- What it does: lets two fingers draw back the sprung plunger inside a drone's leg.
- Datum: the leg's pivot, with distances down the leg; the plunger runs on the leg's axis.
- Leg: 19 mm outside. On its inboard side a round-ended slot, 6.2 mm wide, runs from 20.05 to 30.45 mm.
- Plunger: 7.94 mm in diameter, with an M3 cross thread at 23 mm when locked. An M3 x 16 button screw, head 5.7 mm, joins the two.
- Travel: 4.5 mm down. This part also limits the plunger's travel at both ends.
- Spring: about 4 N locked, 7 N drawn back, plus friction. The pull must not tip the plunger.
- Used with cold or gloved hands, on wet ground.
- 400 a year.

A pull on the inboard side alone would tip the plunger and make it bind. The trigger is therefore a saddle round half the leg, with a finger pad on each side, level with the plunger's axis. Saddle, pads and boss make one piece when printed in PA12 powder, without tools.

The pads reach 22 mm from the axis and are 10 mm wide, with flat tops at 26 mm for the fingers to push down. They slope in below, so their roots are deeper than their tips.

The saddle's wall is 2.2 mm and clears the leg by 0.3 mm, so grit doesn't jam it. A 5.7 mm boss passes through the slot and ends in a hollow that fits the plunger. The boss has 0.1 mm to spare at each end of the 4.5 mm travel, so the slot's ends are the stops.

The screw's head sits in a pocket 14 mm from the axis. From there an M3 x 16 crosses the plunger's centre by 2 mm.

The block round this pocket reaches 20 mm at most and slopes in below. A lip lower down that stood out 5 mm further, to 25 mm, would let a finger catch on the inboard side and pull off the axis.

CAD program (build123d, mm):

```python
"""Latch trigger. A saddle on the leg. Two fingers draw it down by the pads on each side of the plunger's axis.

The origin is the leg's pivot. z points up the leg, so distances down it are negative; -x is inboard."""

from build123d import *

BUTTON_HEAD = (5.7, 1.65, 2)  # ISO 7380 M3
M3_CLEAR = 3.2
LEAD_IN = 0.4
PLATE_CORNER = 2
SOCKET_D = 19
SOCKET_END = 72
PLUNGER_D = 8
PLUNGER_PLAY = 0.06
LATCH_AT = 23
TRIGGER_W, TRIGGER_BOSS, TRIGGER_SEAT, TRIGGER_PLAY = 12, 5.7, 14, 0.3
TRIGGER_SIDE = [(6, 14), (17, 14), (20, 22), (20, 29), (16, 42), (6, 42)]
TRIGGER_WALL, TRIGGER_WRAP, TRIGGER_PAD_W = 2.2, (18, 36), 10
TRIGGER_PAD = [(6, 26), (22, 26), (22, 29), (12, 36), (6, 36)]  # across the leg and down it
HIGH = (Align.CENTER, Align.CENTER, Align.MAX)


def window(points, corner=PLATE_CORNER):
    """An outline or opening, with round corners."""
    with BuildSketch(mode=Mode.PRIVATE) as opening:
        with BuildLine():
            Polyline(*points, close=True)
        make_face()
        fillet(opening.vertices(), corner)
    return opening.sketch


r = SOCKET_D / 2 + TRIGGER_PLAY
with BuildPart() as trigger:
    with BuildSketch(Plane.XZ) as side:
        with BuildLine():
            Polyline(*[(-t, -s) for t, s in TRIGGER_SIDE], close=True)
        make_face()
        fillet(side.vertices().filter_by(lambda v: v.X < -SOCKET_D / 2), PLATE_CORNER)
    extrude(amount=TRIGGER_W / 2, both=True)
    with BuildSketch(Plane.XY.offset(-TRIGGER_WRAP[0])):
        Circle(r + TRIGGER_WALL)
        split(bisect_by=Plane.YZ, keep=Keep.BOTTOM)
        Rectangle(TRIGGER_PAD_W / 2, 2 * (r + TRIGGER_WALL), align=(Align.MIN, Align.CENTER))
    extrude(amount=TRIGGER_WRAP[0] - TRIGGER_WRAP[1])
    with BuildSketch(Plane.YZ):
        for way in (-1, 1):
            add(window([(way * t, -s) for t, s in TRIGGER_PAD[::-way]], 1))
    extrude(amount=TRIGGER_PAD_W / 2, both=True)
    Cylinder(r, SOCKET_END, align=HIGH, mode=Mode.SUBTRACT)
    Box(r, 2 * r, SOCKET_END, align=(Align.MIN, Align.CENTER, Align.MAX), mode=Mode.SUBTRACT)
    with Locations(Plane.YZ), Locations((0, -LATCH_AT)):
        Cylinder(TRIGGER_BOSS / 2, TRIGGER_SEAT, align=HIGH)
        Hole(M3_CLEAR / 2)
    Cylinder((PLUNGER_D - PLUNGER_PLAY) / 2, SOCKET_END, align=HIGH, mode=Mode.SUBTRACT)
    with Locations(Plane.YZ.offset(-TRIGGER_SEAT)), Locations((0, -LATCH_AT)):
        Cylinder(BUTTON_HEAD[0] / 2 + LEAD_IN, SOCKET_D, align=HIGH, mode=Mode.SUBTRACT)

result = trigger.part
```
